- The right-hand part of a measuring cell's deck; it meets the left part at x 0. Datum: the robot's base axis.
- Cabinet faces to end flush with: front y −145, right x 1,125. A bay stands out to y −262 between x 707 and 1,097; right of it the front is at y −240. The back skin stands at y 380. Its top rim, folded in 1.5 mm above the deck, reaches to y 365.4; the deck ends at y 365, just short of it.
- Robot: turning parts sweep a radius of 106 mm. A 234 mm ring covers the gap.
- Table at (821, −127): a hub flange of 115 mm turns 2 mm above the deck, and a 4 mm gauge pin passes at (896, −127).
- Hose guide: 47 mm spigot at (153, 270), press nut for a 6.4 mm hole at (180, 287).
- M6 screws at y 338, x 198, 540 and 788.5. Screwed down from below at x 30, 240 and 450 on y −125 and 205. Rests at (690, −125), (735, 62), (1,098, 62) and (1,044, −213). The frame's top lies 35 mm under the sheet.
- Load: a hand, 300 N.
- 200 a year.

Over the widest gap between supports, about 410 mm, 300 N bends a strip as wide as the gap to about 50 MPa and 2 mm. That is with 3.04 mm steel sheet; half the thickness would sag eight times as far. The back right corner has no rest and gives more.

It stays flat, so laser cutting gives its whole outline. Six tapped studs are welded underneath for the screws from below, and powder coating follows. The edge is cut 0.05 mm short of x 0. The coat, about 0.08 mm thick, more than fills that, but the screw holes let the sheet move over by the difference.

Round the robot I cut a half circle of 224 mm diameter. It leaves 6 mm to the turning parts, and the ring still overlaps it by 5 mm. The table's hole is 121 mm, larger than the hub flange, so a sheet that bows up can't rub on it. The spigot gets 47.5 mm. Screw and pin holes are 7.5 mm, to take up the welded frame's errors. A slot of 56 × 12 mm lies near the back right corner.

The model, in CadQuery:

```python
"""Deck right."""

import math
import cadquery as cq

TABLE_AT = (821, -127)
THIN = 1.52
THICK = 3.04
OUTLET_AT = (153, 270)
OUTLET_HEADING = 212
OUTLET_SCREW = -32
OUTLET_SPIGOT = 47
TUBE = 50.8
HALF = TUBE / 2
X1, X2, X3 = -255, 735, 1098  # the posts: side cabinet, table bay, right end
Y1, Y2, Y3 = -213, -118, 338  # table bay, front, back
BAY_GAP = 22
RIGHT = X3 + HALF + THIN
BACK = Y3 + HALF + THIN
FRONT = Y2 - HALF - THIN
BAY_LEFT, BAY_RIGHT, BAY_FRONT = 707, 1097, Y1 - HALF - BAY_GAP - THIN
PANEL_X = (X1 + X2) / 2  # the middle of the front panel
DECK_BORE = 224
DECK_SLOT = (56, 12, 2, (1026, 352))
CLINCH_HOLE = 6.4
HUB_D = 115
TABLE_PIN = (75, 0)  # the zero pin passes disc and deck into the seat


def polar(radius, angle, at=(0, 0)):
    return at[0] + radius * math.cos(math.radians(angle)), at[1] + radius * math.sin(math.radians(angle))


BAY_X = (X2 + X3) / 2
DECK_SCREWS = [(PANEL_X - 42, Y3), (PANEL_X + 300, Y3), (BAY_X - 128, Y3)]
PANEL_HOLE = 7.5

step = Y1 - HALF - THIN
deck = (
    cq.Workplane("XY")
    .polyline([
        (0.05, FRONT), (BAY_LEFT, FRONT), (BAY_LEFT, BAY_FRONT), (BAY_RIGHT, BAY_FRONT),
        (BAY_RIGHT, step), (RIGHT, step), (RIGHT, BACK), (0.05, BACK),
    ])
    .close()
    .extrude(THICK)
)
deck = deck.edges("|Z").edges("<Y").fillet(3)
deck = deck.edges("|Z").edges(">X").edges("<Y").fillet(3)

# round holes (diameter, places)
for diameter, places in (
    (DECK_BORE, [(0, 0)]),
    (HUB_D + 6, [TABLE_AT]),
    (OUTLET_SPIGOT + 0.5, [OUTLET_AT]),
    (CLINCH_HOLE, [polar(OUTLET_SCREW, OUTLET_HEADING, OUTLET_AT)]),
    (PANEL_HOLE, [polar(*TABLE_PIN, TABLE_AT)] + DECK_SCREWS),
):
    deck = deck.cut(cq.Workplane("XY").pushPoints(places).circle(diameter / 2).extrude(THICK))

width, height, radius, slot_at = DECK_SLOT
slot = cq.Workplane("XY").center(*slot_at).rect(width, height).extrude(THICK).edges("|Z").fillet(radius)

result = deck.cut(slot)
```
